Neighbouring guard hoops on a drone are joined by a thumb screw, undone by hand each time the machine is packed. This part sits on one hoop and holds the screw's upper side.

Datum: the hoop tube's axis; x toward the link, z up.
- Hoop: painted tube, 16 mm outside, 0.8 mm wall, not to be drilled here. The part must be adjustable along it.
- Thumb screw: M4, vertical, at x = 26.5. It turns in a bought ferrule with a 7.04 mm knurled shank, 3.8 mm long, pressed in from above.
- The neighbour's tongue lies below z = 0, with a round end of 7 mm radius about the screw.
- The screw's thread is cut for 5 mm of thickness here.
- Load: 50 N in any direction at the screw.
- Vibration, rain and spray.
- 400 a year.

Since the tube can't be drilled, I clamp it. A ring of 21 mm outside and 16.3 mm bore, slit by 1.5 mm, is drawn shut by an M3 screw 14 mm from the tube's axis. Loosened, it slides along the hoop to line up with its neighbour.

The tongue's lower face lies on the tube's centre plane, where it meets the other tongue. It is 5 mm thick, as the thumb screw requires, 14 mm wide, and rounded about the link. A 7 mm reamed hole takes the ferrule's press fit.

The tongue is weakest at the clamp screw's hole. There 50 N x 12.5 mm is 0.63 N·m, on 11 x 5 mm of metal, which gives 14 MPa. The clamp's lower ear ends at 17.5 mm, but along the slit the cutter's 3.5 mm radius leaves a lip out to 18.1 mm, 1.3 mm short of the neighbour's round end.

Ring, ear and tongue share one profile, so it is milled from 6061-T6 plate in one clamping; then the tongue is rounded and the ring slit.

CAD program (CadQuery, mm):

```python
"""Upper clip. Here Z runs along the hoop tube's axis and Y is up; X is toward the link."""

import math
import cadquery as cq

ROTOR_R = 600
CLEAR = {3: 3.4, 4: 4.5, 5: 5.5, 6: 6.6}  # ISO 273 medium
LEAD_IN = 0.5
CORNER = 3.5
HOOP_R = 412
LINK_AT, CLIP_W, CLIP_D, CLIP_BORE, CLIP_JAW, CLIP_EAR, CLIP_SLIT, CLIP_SCREW = 535, 14, 21, 16.3, 5, 4, 1.5, 14
FERRULE_SHANK = (7, 3.8)
LINK_REACH = math.hypot(ROTOR_R / math.sqrt(2), LINK_AT - ROTOR_R / math.sqrt(2)) - HOOP_R
CLIP_REACH = LINK_REACH + CLIP_W / 2


def clip_blank():
    jaw, end = -CLIP_SLIT - CLIP_EAR, CLIP_SCREW + 3.5
    arms = (
        cq.Workplane("XY")
        .moveTo(0, jaw)
        .lineTo(end, jaw)
        .lineTo(end, -CORNER)
        .tangentArcPoint((end + CORNER, 0), relative=False)
        .lineTo(CLIP_REACH, 0)
        .lineTo(CLIP_REACH, CLIP_JAW)
        .lineTo(0, CLIP_JAW)
        .close()
        .extrude(CLIP_W / 2, both=True)
    )
    return (
        cq.Workplane("XY")
        .circle(CLIP_D / 2)
        .extrude(CLIP_W / 2, both=True)
        .union(arms)
        .edges("|Z")
        .filter(lambda e: abs(math.hypot(e.Center().x, e.Center().y) - CLIP_D / 2) < 0.01 and e.Center().x > 0)
        .fillet(CORNER)
    )


threaded = False

# The bore, with a lead-in at each mouth, and the slit
clip = (
    clip_blank()
    .cut(cq.Workplane("XY").circle(CLIP_BORE / 2).extrude(CLIP_W, both=True))
    .edges("%CIRCLE")
    .filter(lambda e: abs(e.radius() - CLIP_BORE / 2) < 0.01)
    .chamfer(LEAD_IN)
)
slit = cq.Workplane("XY").box(CLIP_REACH, CLIP_SLIT, CLIP_W, centered=(False, False, True))
clip = clip.cut(slit.translate((0, -CLIP_SLIT, 0)))

# The round end at the link
link = cq.Workplane("XZ", origin=(LINK_REACH, 0, 0))
around = (
    cq.Workplane("XY")
    .box(CLIP_W, 2 * CLIP_D, 2 * CLIP_W, centered=(False, True, True))
    .translate((LINK_REACH, 0, 0))
    .cut(link.circle(CLIP_W / 2).extrude(2 * CLIP_D, both=True))
)
clip = clip.cut(around)
clip = clip.cut(link.circle(2 if threaded else FERRULE_SHANK[0] / 2).extrude(CLIP_D, both=True))

# The screw's hole, with clearance through the ear
screw = cq.Workplane("XZ", origin=(CLIP_SCREW, 0, 0))
clip = clip.cut(screw.circle(1.5).extrude(CLIP_D, both=True))
clip = clip.cut(screw.circle(CLEAR[3] / 2).extrude(CLIP_D))

result = clip
```
